A laboratory instrument's display sits behind a window of 114 x 65 mm in a plastic panel 2.8 mm thick, which slopes at 25 degrees and gets splashed with reagents. We need a clear part that closes this window from behind and keeps liquid out. Measured from the window's centre, four round bosses of 6 mm stand on the panel's underside at 65 mm to either side and 40 mm up and down. The display's metal frame, 122 x 74 mm, lies 0.7 mm below that underside. The part carries no load apart from a wiping cloth. 1,500 are needed a year.

The job is a seal that stays clear, in a gap of only 0.7 mm. Moulding so thin a plate flat and free of flow marks is hard, so I cut it from hard-coated polyester film on a steel-rule die. The coating resists wiping.

At 0.5 mm thick it leaves 0.2 mm to the display's frame for adhesive and play. The outline is 124 x 75 mm, which gives a glued border of 5 mm on all four sides of the window. Corners of 3 mm radius don't lift as sharp ones do, and they pass the bosses with about 2 mm to spare. Nothing else is cut into it, so either long edge can go at the top.

CAD program (build123d, mm):

```python
"""Display lens."""

import math
from build123d import *

def slope(degrees):
    return math.tan(math.radians(degrees))


def centred(size):
    return -size[0] / 2, size[0] / 2, -size[1] / 2, size[1] / 2


LENS, LENS_R, LENS_T = (124, 75), 3, 0.5  # clear film that seals the window


def outline(points, plane=Plane.XY):
    """A sketch through these corners; a third number rounds its corner."""
    with BuildSketch(plane) as sketch:
        Polygon(*[p[:2] for p in points], align=None)
        for p in points:
            if len(p) > 2:
                fillet(sketch.vertices().sort_by_distance((p[0], p[1], 0))[0], p[2])
    return sketch.sketch


def oblong(x0, x1, y0, y1, z=0, r=0):
    return outline([(*p, r) if r else p for p in ((x0, y0), (x1, y0), (x1, y1), (x0, y1))], Plane.XY.offset(z))


def slab(x0, x1, y0, y1, z0, z1, draft=0, r=0, mode=Mode.ADD):
    """An upright block with these sides at z0, that narrows toward z1 by its draft."""
    less = abs(z1 - z0) * slope(draft)
    if draft:
        loft([oblong(x0, x1, y0, y1, z0, r), oblong(x0 + less, x1 - less, y0 + less, y1 - less, z1, r and r - less)], ruled=True, mode=mode)
    else:
        extrude(oblong(x0, x1, y0, y1, min(z0, z1), r), abs(z1 - z0), dir=(0, 0, 1), mode=mode)


with BuildPart() as lens:
    slab(*centred(LENS), 0, LENS_T, r=LENS_R)

result = lens.part
```
